- Spacer on a fixed 17 mm idler axle. It keeps the idler from drifting toward one housing wall.
- It fits between the outer face of a 17 x 35 x 10 bearing and the wall, 6 mm away. Some end play is needed.
- It may touch the bearing's inner ring, 22.8 mm outside, but not the seal or outer ring, which turn.
- A flange with a 23.2 mm bore turns with the idler, from 2 to 3 mm outside the bearing's face. It is screwed on after the spacer is in place.
- The idler is slid into the housing before the axle is pushed through, from the bearing's side. The spacer must not drop out meanwhile.
- Only light axial force. 1,000 a year.

The main difficulty is assembly: a plain ring would fall out of the idler before the axle arrives. So the sleeve has a 26 mm collar, 1 mm thick, which lies between bearing and flange. The flange's 23.2 mm bore then holds it captive.

The collar starts 0.4 mm from the end, so it stays clear of the bearing's turning parts, and 0.6 mm remains to the flange. The body is 22 mm in diameter, which bears on the inner ring only and clears the flange by 0.6 mm all round.

It is 5.6 mm long in a 6 mm gap, which leaves 0.4 mm of end play. The 17.2 mm bore slips over the axle, and a 0.5 mm chamfer on the bearing's side catches the axle's end as it comes through.

With so little load, 6061-T6 is enough. It is turned from tube and tumbled.

The model, in CadQuery:

```python
"""Axle sleeve. Keeps the idler between the axle's shoulder and the housing's wall; its collar is captive under the pulley's flange."""

import cadquery as cq

LEAD_IN = 0.5
ROOM_W = 40
IDLER_BEARING = (17, 35, 10)  # 6003, C3 clearance
IDLER_SHOULDER_L = 8
IDLER_BEARING_OUT = IDLER_SHOULDER_L / 2 + IDLER_BEARING[2]
SLEEVE_D, SLEEVE_BORE, SLEEVE_PLAY = 22, 17.2, 0.4  # bears on the inner ring only
SLEEVE_COLLAR_D, SLEEVE_COLLAR_Z = 26, (0.4, 1.4)
SLEEVE_L = ROOM_W / 2 - IDLER_BEARING_OUT - SLEEVE_PLAY

collar = (
    cq.Workplane("XY", origin=(0, 0, SLEEVE_COLLAR_Z[0]))
    .circle(SLEEVE_COLLAR_D / 2)
    .extrude(SLEEVE_COLLAR_Z[1] - SLEEVE_COLLAR_Z[0])
)

sleeve = (
    cq.Workplane("XY")
    .circle(SLEEVE_D / 2)
    .extrude(SLEEVE_L)
    .union(collar)
    .faces(">Z")
    .workplane()
    .hole(SLEEVE_BORE)
    .faces("<Z")
    .edges(cq.selectors.RadiusNthSelector(0))
    .chamfer(LEAD_IN)
)

result = sleeve
```
